The outer tube of a large electric actuator stands on a flat bearing housing. This part joins the tube's foot to the housing.

Datum: the tube's axis and the housing's top face.
- Tube's foot: a neck 139.9 mm across, cut as long as this part is thick, under a 152 mm shoulder. Below the neck, a 125 mm spigot stands out 5 mm and centres the tube in the housing.
- Housing: four M16 threads at x, y = ±70 mm, 30 mm deep.
- The housing's own M12 screws have 18 mm heads, 12 mm high, at (±100, ±48) and (±48, ±100), and must stay reachable.
- Loads: 3 kN m of bending from the leg's own weight and swing, and 20 kN along the axis either way.
- The tube must come off for service, and its seat must stay flat.

Twelve are needed each year.

The foot and this flange must act as one, so it is weldable S355, flame-cut oversize and milled all round. A separate flange also saves turning the whole foot from a block 178 mm square.

It is square, because the four M16 screws sit in its corners. At 178 mm across it stays 2 mm off the heads of the housing's own screws.

The 140 mm bore slips over the neck up to the shoulder. The fillet weld goes on top, in the 11 mm between the shoulder and the M16 heads, so the seat below stays clear of weld. As it cools, the weld still draws the corners up a little, so flange and neck must be lightly faced together in a lathe after welding, round the spigot, before the foot is joined to the tube.

The leg can swing any way, and bending across a diagonal is the worst: with 198 mm between opposite screws it puts 3,000 / 0.198 = 15.2 kN on one of them, and the axial pull 5 kN more. Acting 29 mm outside the bore, that bends a corner 112 mm wide and 28 mm thick by about 40 MPa. The thickness serves stiffness more than strength.

The part in OpenSCAD (millimetres):

```openscad
// Tube flange.

$fn = 192;

CLEAR_16 = 17.5; // ISO 273
LEAD_IN = 1;
HOUSING_ROUND = 16;
FOOT_W = 178;
FOOT_T = 28;
FOOT_BOLT = 70;
FOOT_NECK = 140;
eps = 0.01;


function corners(x, y) = [[x, y], [-x, y], [-x, -y], [x, -y]];


// A through hole down from the origin, with an optional chamfer at its mouth.
module drill(diameter, depth, lead_in = 0) {
    translate([0, 0, -depth - eps])
        cylinder(d = diameter, h = depth + 2 * eps);
    if (lead_in > 0)
        translate([0, 0, -lead_in])
            cylinder(r1 = diameter / 2, r2 = diameter / 2 + lead_in + eps, h = lead_in + eps);
}


// A rounded square plate.
module slab(width, thickness, radius) {
    linear_extrude(thickness)
        offset(r = radius)
            square(width - 2 * radius, center = true);
}


difference() {
    slab(FOOT_W, FOOT_T, HOUSING_ROUND);

    translate([0, 0, FOOT_T])
        drill(FOOT_NECK, FOOT_T, LEAD_IN);

    for (p = corners(FOOT_BOLT, FOOT_BOLT))
        translate([p[0], p[1], FOOT_T])
            drill(CLEAR_16, FOOT_T);
}
```
